In a robot snow blower, snow leaves the rotor housing upward through a duct 84 mm wide inside, and this part closes the top of that duct and carries the round pipe above it. Measured from the pipe's axis, the housing's flat roof ends 80 mm ahead, a 1.5 mm bulkhead stands 53.5 mm behind, and the duct's 2 mm side plates and 2 mm back plate end level with the roof's top, the back plate 28 to 30 mm behind; the pipe has a 100 mm mouth and a 136 mm flange, cut flat 53.2 mm behind to clear the bulkhead and held by four M5 screws at (±55, 26 ahead) and (±50, 35 behind), and two 12 mm posts for the chute drive must stand at (±46, 80 ahead). About 4 kg/s of wet snow passes at up to 24 m/s, and 100 are needed a year.

The part has to join a rectangular duct to a round pipe and place six fastenings exactly. One flat sheet does both, so I laser-cut it from 2 mm mild steel and weld it in.

The opening is a 100 mm circle cut off by two flats 84 mm apart. The circle matches the pipe's mouth, and the flats lie flush with the duct's inner faces, so the rising snow meets no ledge at the sides. Above them up to 8 mm of sheet shows on each side of the pipe's mouth, where snow that falls back can lie.

A third flat cuts the opening off 28 mm behind the axis, flush with the back plate's inner face. Without it the opening would run on 20 mm behind the plate, and snow would drop through there and pack between plate and bulkhead. The sheet shuts that pocket, and the plate is welded to it. This leaves a shelf up to 22 mm deep in the pipe's mouth, behind the rising stream.

The sheet is 160 mm wide and reaches 100 mm ahead of the axis, which laps it 20 mm over the flat roof for a weld. Two 16 mm tabs at its rear edge plug into the bulkhead and fix its place without a jig.

Four 6.4 mm holes take clinch nuts for the flange, since 2 mm is too thin for a useful M5 thread. The posts stand in 12.2 mm holes and are welded there.

CAD program (CadQuery, mm):

```python
"""Duct deck.

The origin lies on the ground under the middle of the robot's nose; -y is ahead and z is up. The pipe's axis
stands at x = 0, y = 245, and the sheet's underside lies at z = 280.5.
"""

from math import cos, radians, sin
import cadquery as cq

SIDES = (1, -1)
PLATE, SKIN = 2, 1.5  # sheet gauges
CLINCH = {3: (4.2, 6.3, 1.5), 4: (5.4, 7.9, 2), 5: (6.4, 8.7, 2), 6: (8.7, 11, 4)}  # hole, body, height
TUB_FRONT_Y = 300
BULKHEAD_Y, BULKHEAD_Z = TUB_FRONT_Y - SKIN, 373
ROTOR_Y = 165
ROTOR_Z = 150
SCROLL_R = 129
PADDLE_X = 40
DUCT_X = PADDLE_X + 2
DUCT_Z = ROTOR_Z + SCROLL_R + SKIN
CHUTE_Y = 245
DUCT_BACK_AT = 28  # the duct back's inner face, behind the pipe's axis
RETAINER_AT = 92
THROAT_MOUTH = 100


def polar(r, angle):
    return r * cos(radians(angle)), r * sin(radians(angle))


def both(points):
    """Points of the left side, taken to both sides."""
    return [(side * x, y) for side in SIDES for x, y in points]


# points about the pipe's axis
THROAT_SCREWS = both([polar(61, angle) for angle in (-25, 35)])
FRONT_RETAINERS = both([polar(RETAINER_AT, -60)])
TAB_L, TAB_PLAY = 16, 0.2
DECK_TABS = [(s * 66, BULKHEAD_Y) for s in SIDES]

CHUTE_POST = (12, BULKHEAD_Z - DUCT_Z)

deck_plane = cq.Workplane("XY", origin=(0, 0, DUCT_Z))
chute_plane = cq.Workplane("XY", origin=(0, CHUTE_Y, DUCT_Z))

deck = (
    deck_plane.moveTo(0, ROTOR_Y - 20)
    .rect(160, BULKHEAD_Y - (ROTOR_Y - 20), centered=(True, False))
    .extrude(PLATE)
    .edges("|Z")
    .edges("<Y")
    .fillet(6)
)

# three flats, flush with the duct's sides and back
mouth = (
    chute_plane.circle(THROAT_MOUTH / 2)
    .extrude(PLATE)
    .intersect(
        chute_plane.center(0, DUCT_BACK_AT - THROAT_MOUTH / 2).rect(2 * DUCT_X, THROAT_MOUTH).extrude(PLATE)
    )
)

tabs = deck_plane.pushPoints(DECK_TABS).box(TAB_L, SKIN, PLATE, centered=(True, False, False))

result = (
    deck.cut(mouth)
    .union(tabs)
    .copyWorkplane(chute_plane)
    .pushPoints(THROAT_SCREWS)
    .circle(CLINCH[5][0] / 2)
    .cutBlind(PLATE)
    .copyWorkplane(chute_plane)
    .pushPoints(FRONT_RETAINERS)
    .circle((CHUTE_POST[0] + TAB_PLAY) / 2)
    .cutBlind(PLATE)
)
```
